Two flat copper knives, one on each side of a fixed tongue, need a steady squeeze to carry 125 A between them.
- The knives are 10 mm wide and 2 mm thick. They measure 7 mm over both on the tongue, and about 0.2 mm less when the switch is open.
- Squeeze: about 27 N at mid-length, which the tongues at the two ends share.
- The knives sit in a plastic rotor. The spring must go on by hand from one long edge, as the other edge rests on a rib.
- Room in the rotor: 8.7 mm along the knives and 8.4 mm to each side of their centre line. Across their thickness there is 5.5 mm on one side of the pair's middle and 4.4 mm on the other, where a coupling's teeth end.
- It must keep its force through 10,000 operations beside switching arcs, in an indoor cabinet.
- 240,000 a year.

A U of flat strip clasps the pair from one edge and needs no fixing, because its own squeeze holds it. It is bent from 0.6 mm stainless spring steel 301, which needs no plating and keeps its spring near the arcs better than copper alloys would.

The strip is 8 mm wide, to fit the 8.7 mm slot. The legs end 1.5 mm beyond the knives' centre line, so they press near the middle and the knives lie flat on the tongue. Corners have an inside radius of 2.4 mm, four thicknesses, so that hard strip does not crack. They end level with the knives' edge, and the straight legs start there.

Each leg is bent 3.5° further in than it sits, for an estimated 27 N that is still to be measured. The back then sees 27 N × 9.2 mm / 0.48 mm³, about 520 MPa, which hard-rolled 301 takes elastically. The knives spread by 0.2 mm as they close, which changes the force by about a fifth.

CAD program (OpenSCAD, mm):

```openscad
// Contact spring.

$fn = 96;

BAR = 3;
KNIFE_W = 10;
KNIFE_T = 2;
SPREAD = BAR / 2 - 0.04;
BOW_T = 0.6;  // contact spring
BOW_W = 8;

inside = 2 * (SPREAD + KNIFE_T) - 0.06;
leg = 5 * BOW_T + KNIFE_W / 2 + 1.5;
thickness = BOW_T;
radius = 4 * BOW_T;  // inside of the bends
width = BOW_W;
eps = 0.01;

// Area between the legs, with its two lower corners rounded.
module u_area(w, bottom, top, r) {
    hull() {
        for (side = [-1, 1])
            translate([side * (w / 2 - r), bottom + r])
                circle(r);
        translate([-w / 2, bottom + r])
            square([w, top - bottom - r]);
    }
}

// U spring, from the outside of its back.
module bow(inside, thickness, leg, radius) {
    difference() {
        u_area(inside + 2 * thickness, 0, leg, radius + thickness);
        u_area(inside, thickness, leg + eps, radius);
    }
}

linear_extrude(height = width, center = true)
    bow(inside, thickness, leg, radius);
```
